- Job: the suction cup of a robot that lifts oily sheet metal and glass; it carries the work and seals the vacuum.
- Datum: the holder's flat face, 50 mm across. The free lip, 110 mm in diameter, may stand up to 55 mm below it.
- Holder: a hollow G3/8 screw on the cup's axis, put in from below, with a 20 mm collar and a 29 mm head. Its metal ends 20 mm below the datum and must never touch the work.
- Air: 0.6 bar of vacuum through the screw, from an 8 mm hose. Flow must continue at full stroke.
- Load: 10 kg, about 198 N when the arm starts abruptly.
- Motion: at least 15 mm of axial give and 10 degrees of tilt, for 300,000 picks.
- Surroundings: oil, 5 to 40 °C.
- Mass: up to 120 g.
- Number: 5,000 a year; thrown away when worn.

The screw's head decides the neck. It has to come up through the cup, so the neck is hollow, 31 mm wide; the 49 mm throat lets the head pass easily. A flange at the top, 5.8 mm thick inside its seam line, is clamped between head and holder. Its 19 mm bore seals on the 20 mm collar.

Nitrile of 70 Shore A stands the oil. It is compression moulded in one piece, and the 2.8 mm wall lets the throat stretch 33% over the mould's core.

One fold and the flattening lip give 22.5 mm of stroke in a height of 48.3 mm. Then four rubber lugs meet the work, 5.5 mm before the screw would. Below the screw's end, the notches between them pass 73 mm² of air, more than the hose's 50 mm².

The sealing band is smooth. Inside it, grooves 1.1 mm deep drain the oil and lead air to the throat. A 3 mm radius inside the fold leaves a thick bead that keeps the crest round.

CAD program (build123d, mm):

```python
"""Black cup. Heights run up from the plane on which the free lip stands; the brief's datum, the holder's face, lies at 48."""

from math import atan2, cos, hypot, radians, sqrt, tan
from types import SimpleNamespace
from build123d import *

BLACK = SimpleNamespace(
    border_z=5, crown=0.8, waist_r=28.4, waist_z=13, crest_r=38, neck_r=19.5, neck_z=37, height=48,
    throat_r=24.5, flat_r=28, port_r=15.5, lug_r=18, lug_root_r=20,
)
WALL = 2.8
LIP_R, RIM_PARTING_Z = 55, 2.3
EDGE_R = 54.4
BORDER_R = 54
BACK_R = 50.5  # from here to the waist the back is domed
WAIST_FILLET = 1
CREST_Z, CREST_FILLET = 25, 2
FOLD_FILLET = 3  # leaves a bead in the crest, which holds it round and springs the fold open
FLARE_R, FLARE_FILLET = 27, 6  # from here inward the upper cone thickens, so that it doesn't snap through
THROAT_FILLET = 1  # from here one ramp runs up to the fold, and rides off the core
NECK_FILLET = 1
SMALL_FILLET = 0.5
NARROW_BORE_R = 9.5
BORE_CHAMFER = 0.5
SHOULDER_Z, SHOULDER_FILLET = 42, 1
SEAM_R, SEAM_STEP = 16.5, 0.2
PIP_R, PIP_HEIGHT, PIP_ANGLE = 0.7, 0.3, -25
LUGS = 4
LUG_Z, LUG_ROOT_Z, LUG_FILLET = 22.5, 30, 1
NOTCH_WIDTH, NOTCH_DEPTH = 3.3, 6.5
BAND_R, BAND_STEP = 49.3, 1.2
GUTTER_R = 49
PAD_TIP_R, PAD_CREASE_R = 47, 42
SECTORS = 16
GROOVE_DEPTH = 1.1  # a little shallow, so that the thin lip keeps 1.7 over the grooves
RADIAL_WIDTH = 1.9
RING_R, RING_WIDTH, RING_DRAFT = 36, 1.4, 20
SLANT_R, SLANT_OVERRUN, SLANT_WIDTH = 35.5, 0.2, 1.1
ROOT_FILLET = 0.4  # where the grooves run into the throat
SECTOR = 360 / SECTORS


def lip_z(cup, r, depth):
    """Height of the lip at that depth under its domed back; round the throat it is flat."""
    waist, back = Vector(cup.waist_r, cup.waist_z), Vector(BACK_R, cup.border_z)
    radius = (back - waist).length ** 2 / (8 * cup.crown) + cup.crown / 2
    centre = (waist + back) / 2 + (back - waist).normalized().rotate(Axis.Z, -90) * (radius - cup.crown)
    return centre.Y + sqrt((radius - depth) ** 2 - (max(r, cup.flat_r) - centre.X) ** 2)


def land(cup, r):
    """A point on the tread's lands."""
    return r, lip_z(cup, r, WALL)


def floor(cup, r):
    """A point on the floor of the grooves and the gutter."""
    return r, lip_z(cup, r, WALL - GROOVE_DEPTH)


def bellows_inside(cup):
    """Corners of the bellows' inside, one wall behind the cones: flare, fold and top of the throat."""
    upper = atan2(cup.neck_z - CREST_Z, cup.crest_r - cup.neck_r)
    lower = atan2(CREST_Z - cup.waist_z, cup.crest_r - cup.waist_r)
    roof_z, funnel_z = CREST_Z - WALL / cos(upper), CREST_Z + WALL / cos(lower)  # both at the crest's radius
    fold_in = (funnel_z - roof_z) / (tan(upper) + tan(lower))
    return (
        (FLARE_R, roof_z + (cup.crest_r - FLARE_R) * tan(upper)),
        (cup.crest_r - fold_in, roof_z + fold_in * tan(upper)),
        (cup.throat_r, funnel_z - (cup.crest_r - cup.throat_r) * tan(lower)),
    )


def cup_section(cup):
    """Half section of lip, bellows, neck and lug ring, down to the floor of the tread's grooves."""
    waist, crest = (cup.waist_r, cup.waist_z), (cup.crest_r, CREST_Z)
    neck_root, neck_top, lug_root = (cup.neck_r, cup.neck_z), (cup.neck_r, cup.height), (cup.lug_root_r, LUG_ROOT_Z)
    flare, fold, throat = bellows_inside(cup)
    gutter, border, back = floor(cup, GUTTER_R), (BORDER_R, cup.border_z), (BACK_R, cup.border_z)
    with BuildSketch(Plane.XZ) as section:
        with BuildLine():
            Polyline(
                waist, crest, neck_root, neck_top, (cup.port_r, cup.height), (cup.port_r, LUG_Z), (cup.lug_r, LUG_Z),
                lug_root, flare, fold, throat, floor(cup, cup.throat_r), floor(cup, cup.flat_r),
            )
            ThreePointArc(floor(cup, cup.flat_r), floor(cup, RING_R), gutter)
            Polyline(gutter, (BAND_R, gutter[1] - BAND_STEP), (EDGE_R, 0), (LIP_R, RIM_PARTING_Z), border, back)
            SagittaArc(waist, back, cup.crown)
        make_face()
        for corner, radius in (
            (waist, WAIST_FILLET), (crest, CREST_FILLET), (neck_root, SMALL_FILLET), (neck_top, NECK_FILLET),
            (lug_root, LUG_FILLET), (flare, FLARE_FILLET), (fold, FOLD_FILLET), (throat, THROAT_FILLET),
            (gutter, SMALL_FILLET), (border, SMALL_FILLET),
        ):
            fillet(section.vertices().sort_by_distance(corner)[0], radius)
    return section.sketch


def tread_lands(cup):
    """The pads and lattice lands that stand between the radial, circular and crossing grooves."""
    roots = [(r, lip_z(cup, r, GROOVE_DEPTH)) for r in (PAD_TIP_R, PAD_CREASE_R, RING_R, cup.flat_r, cup.throat_r)]
    with BuildPart() as lands:
        with BuildSketch(Plane.XZ):
            with BuildLine():
                ThreePointArc(*[land(cup, r) for r in (cup.flat_r, RING_R, PAD_CREASE_R)])
                Polyline(land(cup, PAD_CREASE_R), floor(cup, PAD_TIP_R), *roots, land(cup, cup.throat_r), land(cup, cup.flat_r))
            make_face()
        revolve(axis=Axis.Z)
        # The circular groove's inner flank stands square to the lands, so that it leaves them no sharp edge.
        with BuildSketch(Plane.XZ):
            with Locations((RING_R + RING_WIDTH / 2, land(cup, RING_R)[1] + GROOVE_DEPTH / 2)):
                Trapezoid(RING_WIDTH + WALL * tan(radians(RING_DRAFT)), 2 * WALL, 90 - RING_DRAFT, 90, align=(Align.MAX, Align.CENTER))
        revolve(axis=Axis.Z, mode=Mode.SUBTRACT)
        with BuildSketch():
            with PolarLocations(RING_R, SECTORS):
                Rectangle(2 * (LIP_R - RING_R), RADIAL_WIDTH)
            for hand in (1, -1):
                outer, inner = Vector(SLANT_R, 0), Vector(cup.throat_r - SLANT_OVERRUN, 0).rotate(Axis.Z, hand * SECTOR)
                with PolarLocations(0, SECTORS):
                    SlotCenterPoint((outer + inner) / 2, outer, SLANT_WIDTH)
        extrude(amount=cup.waist_z, mode=Mode.SUBTRACT)
    return lands.part


def cup_body(cup):
    """Lip, tread, bellows, neck and lugs: all but the seat for the fitting."""
    section, lands = cup_section(cup), tread_lands(cup)
    floor_z = floor(cup, cup.throat_r)[1]
    with BuildPart() as body:
        revolve(section, axis=Axis.Z)
        add(lands)
        # Round roots on the innermost lands keep the stretched throat from tearing.
        roots = body.edges().filter_by(GeomType.LINE).filter_by(Plane.XY).filter_by_position(Axis.Z, floor_z - ROOT_FILLET, floor_z + ROOT_FILLET)
        fillet(roots.filter_by(lambda e: min(hypot(v.X, v.Y) for v in e.vertices()) < cup.throat_r + SLANT_WIDTH / 2), ROOT_FILLET)
        # The notches keep the port open when the lugs bear on the work.
        with BuildSketch(Plane.XY.offset(LUG_Z)):
            with PolarLocations(0, LUGS, start_angle=SECTOR / 2):
                Rectangle(cup.lug_root_r, NOTCH_WIDTH, align=(Align.MIN, Align.CENTER))
        extrude(amount=NOTCH_DEPTH, mode=Mode.SUBTRACT)
    return body.part


body = cup_body(BLACK)
with BuildPart() as cup:
    add(body)
    # The narrow bore seals on the fitting's collar, and the fitting's head bears under its shoulder.
    with BuildSketch(Plane.XY.offset(SHOULDER_Z)):
        Circle(SEAM_R)
        Circle(NARROW_BORE_R, mode=Mode.SUBTRACT)
    extrude(amount=BLACK.height - SHOULDER_Z)
    fillet(cup.edges().sort_by_distance((0, BLACK.port_r, SHOULDER_Z))[0], SHOULDER_FILLET)
    # Seam on the top face, with the pip that the mould's vent leaves
    with BuildSketch(Plane.XY.offset(BLACK.height)):
        Circle(SEAM_R)
    extrude(amount=-SEAM_STEP, mode=Mode.SUBTRACT)
    with BuildSketch(Plane.XY.offset(BLACK.height - SEAM_STEP)):
        with PolarLocations(SEAM_R, 1, start_angle=PIP_ANGLE):
            Circle(PIP_R)
    extrude(amount=SEAM_STEP + PIP_HEIGHT)
    chamfer(cup.edges().sort_by_distance((0, NARROW_BORE_R, BLACK.height))[0], BORE_CHAMFER)

result = cup.part
```
